- Holds the battery of an indoor robot from below, and comes off with it when a technician changes it.
- Battery: 120 x 210 x 146 mm, 5.8 kg, standing on the tray. Foam above it presses it down.
- It goes up through a 121 x 211 mm opening in a 4 mm steel base plate. Datum: the opening's centre, on the plate's underside, 31 mm above the floor.
- The plate has M4 threads at x = 0 and ±36, y = ±116.
- Eight M6 screws with 10 mm heads, at x = ±16, y = ±127 and ±143, must stay within a driver's reach from below.
- Nothing may hang lower than 20 mm above the floor.
- 2,400 a year.

Floor clearance rules out a deep pan, and the opening already locates the battery sideways. A flat plate is enough: 3 mm S235, laser-cut and tumbled, with no bends. With its screw heads it stays almost 26 mm above the floor.

Its outline is two overlapping rectangles. The 130 x 208 mm one carries the battery and laps the opening's long sides by 4.5 mm. The 96 x 248 mm one reaches past the short sides to the six screws, in 4.5 mm holes.

The foam is two pads of 100 x 30 mm, squeezed from 12 to 8 mm; a firm foam at 50 kPa would press with 300 N. Even if this and the battery's 57 N acted at the middle of the 232 mm between screw rows, the stress would be 20.7 N m / 195 mm³ = 106 MPa, less than half of S235's yield strength of 235 MPa.

The inner M6 screws lie just beyond the tray's ends. Slots of 24 x 11 mm centred on them cut 2.5 mm into its edge, so a driver passes with the tray in place.

The part in OpenSCAD (millimetres):

```openscad
// Battery tray. Its underside is at z = 0; its upper face, at z = 3, lies on the base plate's underside, the brief's datum.

$fn = 96;

PLATE = 3;
CLEAR = 4.5;  // M4, ISO 273, medium
CORNER = 4;
BOGIE_Y = 135;
CLAMP_SCREWS = [32, 16];
CLAMP_ACCESS = [24, 11];
BATTERY_TRAY_SIZE = [[130, 208], [96, 248]];
BATTERY_SCREWS = [[-36, 116], [0, 116], [36, 116]];
SIDES = [-1, 1];

// Each point and its mirror image across the middle plane y = 0.
function both_sides(points) = [for (p = points, side = SIDES) [p[0], side * p[1]]];

// The four corners of a hole pattern.
function grid(pitch, centre = [0, 0]) =
    [for (u = SIDES, v = SIDES) [centre[0] + u * pitch[0] / 2, centre[1] + v * pitch[1] / 2]];

CLAMP_SPOTS = [for (side = SIDES) each grid(CLAMP_SCREWS, [0, side * BOGIE_Y])];

module rounded_rectangle(size, r) {
    offset(r = r)
        square([size[0] - 2 * r, size[1] - 2 * r], center = true);
}

module slot(size) {
    hull()
        for (side = SIDES)
            translate([side * (size[0] - size[1]) / 2, 0])
                circle(d = size[1]);
}

module battery_tray_blank() {
    difference() {
        union()
            for (size = BATTERY_TRAY_SIZE)
                rounded_rectangle(size, 2 * CORNER);
        for (spot = CLAMP_SPOTS)
            translate(spot)
                slot(CLAMP_ACCESS);
        for (spot = both_sides(BATTERY_SCREWS))
            translate(spot)
                circle(d = CLEAR);
    }
}

linear_extrude(height = PLATE)
    battery_tray_blank();
```
